This part closes the outer end of each half of a pipe robot; one carries a camera of up to 2 kg, the other the tether's M5 clip and a recovery line that pulls 600 N along the body, and both ends use the same part, six a year. From its inner face it takes three 6 mm guide rods on a 58 mm circle, a 6 × 13 × 5 ball bearing on the axis from 11 to 16 mm in, which must float endways, and a ball nut 18 mm across that comes 8 mm in and stops on a 21 mm rubber ring 3 mm thick. The camera has three M4 screws on a 35 mm circle and a 22 mm spigot 2 mm long, and the air is damp.

Thickness follows from what is stacked on the axis: an 11 mm pocket for the nut and its rubber ring, a 5.5 mm bearing seat, a 1 mm lip and a 2.5 mm recess for the camera's spigot, 20 mm in all. The extra 0.5 mm in the seat lets the bearing float.

I mill it from 6061, from both sides, and anodise it. Seat and rod sockets are cut in one set-up, so that the screw runs parallel to the rods. The sockets are 10 mm deep, with an M3 screw into each rod from outside.

The outline is a blunt triangle, which leaves at least 5 mm of metal outside the rods. An eye for the line stands out on one side, 6 mm thick with an 8 mm hole. The line's shackle bears on the rim outside the hole, whose middle is 13.75 mm from the eye's 15 mm wide root: 600 × 13.75 / 90 = 92 MPa, well below the 240 MPa at which 6061-T6 yields. The clip's M5 thread is in the same side, clear of the eye.

CAD program (OpenSCAD, mm):

```openscad
/* End plate. */

$fn = 96;
eps = 0.01;

LEAD_IN = 0.4;  // chamfer of bores
PITCH = [[3, 0.5], [4, 0.7], [5, 0.8]];  // ISO coarse threads
CLEAR = 3.4;  // ISO 273 medium, M3
SINK = [6, 3.2];  // counterbore for ISO 4762, M3: diameter, depth
B686 = [6, 13, 5];  // bearing: bore, outer diameter, width
ROD_WAYS = [60, 180, 300];
REAR_WAY = 120;  // the way that the side with eye and clip faces
SIDE_R = 23;  // the blunt triangle: from the axis to its sides,
CORNER_R = 37;  // and to its cut corners
INSIDE_R = 3.5;  // milled inside corners
ROD_D = 6;
ROD_R = 29;
ROD_SOCKET = 10;
END_T = 20;
END_RECESS_D = 22;  // the camera's pilot; the screw ends 1.5 mm under its floor
END_RECESS = 2.5;
CAMERA_PCD = 35;  // three M4 for the camera
CAMERA_THREAD = 8;
TOW_AT = [31, -11];  // eye for the safety line on the end plate's rear side, 600 N
TOW_HOLE = 8;
TOW_R = 7.5;
TOW_T = 6;
CLIP_AT = [8, 12];  // the screw of the tether's clip: across that side, and from the inner face
CLIP_THREAD = 9;
NUT_POCKET = [22, 11];
END_SLIDE = 0.5;  // the end bearing's outer ring slides in its seat, this far from the lip
END_LIP_D = 10;

// A blind thread's hole goes three pitches deeper.
function drilled_depth(d, depth) = depth + 3 * lookup(d, PITCH);

module ring_of(radius, ways) {
    for (a = ways)
        rotate(a) translate([radius, 0, 0]) children();
}

module on_top(z) {
    translate([0, 0, z]) children();
}

module below(z) {
    translate([0, 0, z]) rotate([180, 0, 0]) children();
}

// Flat-bottomed bore with a lead-in, down from the origin.
module bore(d, depth, lead = LEAD_IN) {
    rotate_extrude()
        polygon([
            [0, -depth],
            [d / 2, -depth],
            [d / 2, -lead],
            [d / 2 + lead + eps, eps],
            [0, eps]
        ]);
}

module tapped(d, depth) {
    bore(d, depth, 0);
    bore(d - lookup(d, PITCH), drilled_depth(d, depth), 0);
}

// The blunt triangle.
module body_outline() {
    intersection() {
        rotate(60) circle(r = SIDE_R / cos(60), $fn = 3);
        circle(r = CORNER_R / cos(60), $fn = 3);
    }
}

// The safety line's eye, with its filleted roots on the side of the triangle.
module eye_outline() {
    root_w = TOW_R + INSIDE_R;
    inner_x = TOW_AT[0] - 2 * TOW_R;

    translate(TOW_AT) circle(r = TOW_R);
    translate([inner_x, TOW_AT[1] - TOW_R])
        square([2 * TOW_R, 2 * TOW_R]);
    difference() {
        translate([inner_x, TOW_AT[1] - root_w])
            square([SIDE_R + INSIDE_R - inner_x, 2 * root_w]);
        for (s = [1, -1])
            translate([SIDE_R + INSIDE_R, TOW_AT[1] + s * root_w])
                circle(r = INSIDE_R);
    }
}

difference() {
    union() {
        linear_extrude(END_T) body_outline();
        translate([0, 0, END_T - TOW_T])
            rotate(REAR_WAY)
                linear_extrude(TOW_T) eye_outline();
    }

    // nut pocket, bearing seat, camera's pilot and lip
    below(0) bore(NUT_POCKET[0], NUT_POCKET[1]);
    below(NUT_POCKET[1]) bore(B686[1], B686[2] + END_SLIDE);
    on_top(END_T) bore(END_RECESS_D, END_RECESS);
    on_top(END_T) bore(END_LIP_D, END_T, 0);

    // rods and their screws
    ring_of(ROD_R, ROD_WAYS) {
        below(0) bore(ROD_D, ROD_SOCKET);
        on_top(END_T) bore(CLEAR, END_T, 0);
        on_top(END_T) bore(SINK[0], SINK[1], 0);
    }

    // safety line
    rotate(REAR_WAY) translate(concat(TOW_AT, 0)) {
        on_top(END_T) bore(TOW_HOLE, TOW_T / 2 + eps, 2 * LEAD_IN);
        below(END_T - TOW_T) bore(TOW_HOLE, TOW_T / 2 + eps, 2 * LEAD_IN);
    }

    // camera
    ring_of(CAMERA_PCD / 2, ROD_WAYS)
        on_top(END_T) tapped(4, CAMERA_THREAD);

    // tether's clip
    rotate(REAR_WAY)
        translate([SIDE_R, CLIP_AT[0], CLIP_AT[1]])
            rotate([0, 90, 0]) tapped(5, CLIP_THREAD);
}
```
